A neoprene band goes round a patient's palm, and this piece keeps it shut during an exercise session. The band's two ends lap under the palm by 38 mm round the hand and 39 mm along it; the inner end's outward face is covered in textile loops, and 1.5 mm is free between the two layers. On a large hand the lap round the hand shortens by up to 8 mm, all from the inner end's edge. A helper opens and closes it several times a day, with one hand, and 20,000 are needed a year.

The loops are already there, so a piece of hook tape on the outer end is all that the closure needs. It grips wherever it lands, which takes up different hand sizes, and peels open with one hand.

It measures 20 mm round the hand and 32 mm along it, which is 640 mm² of hooks. In the middle of the 38 mm lap it leaves 9 mm on each side. When the lap loses 8 mm on a large hand, all the hooks still lie on loops and none touch the skin. Along the hand it fills most of the 39 mm, so that the band's edges don't gape.

The tape is 1.5 mm thick, as the gap allows. It is cut on a steel-rule die, with corners of 2 mm radius so that they don't lift when it is peeled.

The model, in CadQuery:

```python
"""Hook tape."""

import cadquery as cq

PATCH_T = 1.5
TAPE_L = 32
TAPE_W = 20

result = cq.Workplane("XY").rect(TAPE_W, TAPE_L).extrude(PATCH_T).edges("|Z").fillet(2)
```
